Each outer panel of a UAV's wing slides into the centre section on a carbon joiner. A pin behind the joiner stays in the panel, stops it from twisting and lets it be locked.

Along the pin, outboard from the aircraft's middle, mm:
- Lock block in the centre section: 353 to 367, bore 8.2. An M3 screw at 360 closes on the pin from the side.
- Centre section's end rib: 403 to 409, hole 8.4. A 2 mm fin follows, also with an 8.4 hole.
- Panel's root rib: 411 to 417, hole 8.1, glued.
- Panel's second rib: 462 to 465, hole 6.1, glued.

The lock must hold at any turn of the pin and with 1 mm of error either way along it. Load across the pin at the joint: about 40 N. Panels come off after every day's flying, in wet and dust. 200 a year.

Everything here is round, so the pin is turned from 7075-T6 bar. Bare, it would pit in the wet, and dust would score it in daily fitting, so it must be hard anodised after turning, 25 µm thick. That adds about 0.025 mm to the diameter; the tightest holes leave 0.1 mm.

It is 8 mm thick and 111.5 mm long. A 6 mm spigot enters the second rib, and the shoulder before it butts on that rib, which fixes how far the pin stands out. If only the lock block bears, 40 N acts 44 mm from it: 1.76 N m on 50 mm³ is 35 MPa, far below yield.

For the lock I turn a groove round the pin, 5 mm wide with a 5.4 mm root, centred 6 mm from the nose. Being all round, it needs no clocking when the pin is glued in, and a 3 mm screw has 1 mm to spare on each side. Its walls keep the panel on even if the screw loosens a little. A 1 mm chamfer leads the nose into the holes.

CAD program (OpenSCAD, mm):

```openscad
// Rear wing pin. z = 0 is its nose, 354 from the aircraft's middle; z runs outboard.

$fn = 96;

PLY = 3;
HEAVY_PLY = 6;
JOINT_X = 409;
TIP_X = 966;
ROOT_RIB_X = JOINT_X - HEAVY_PLY;
OUTER_RIB_X = 350;
PIN_D = 8;
PIN_SPIGOT = 6;
SPIGOT_L = PLY + 0.5;
PIN_NOSE = 6;
PIN_GROOVE = [5.4, 5];  // a lock screw pinches the root of this groove (diameter, width), at any turn of the pin and 1 either way along it
LOCKS = [[OUTER_RIB_X + PLY + 7, 138], [ROOT_RIB_X - 7, 273]];
PANEL_RIBS = [462, 556, 594, 726, 884, TIP_X - PLY];

// From the nose of a wing pin to the shoulder that butts on the pin rib.
function pin_shoulder(k) = PANEL_RIBS[0] - LOCKS[k][0] + PIN_NOSE;

// Revolves (radius, z) corners about z.
module turned(profile) {
    rotate_extrude()
        polygon(profile);
}

k = 0;

r = PIN_D / 2;
spigot = PIN_SPIGOT / 2;
root = PIN_GROOVE[0] / 2;
half = PIN_GROOVE[1] / 2;
shoulder = pin_shoulder(k);

turned([
    [0, 0],
    [r - 1, 0],
    [r, 1],
    // groove
    [r, PIN_NOSE - half],
    [root, PIN_NOSE - half],
    [root, PIN_NOSE + half],
    [r, PIN_NOSE + half],
    // shoulder and spigot
    [r, shoulder],
    [spigot, shoulder],
    [spigot, shoulder + PLY],
    [spigot - 0.5, shoulder + SPIGOT_L],
    [0, shoulder + SPIGOT_L]
]);
```
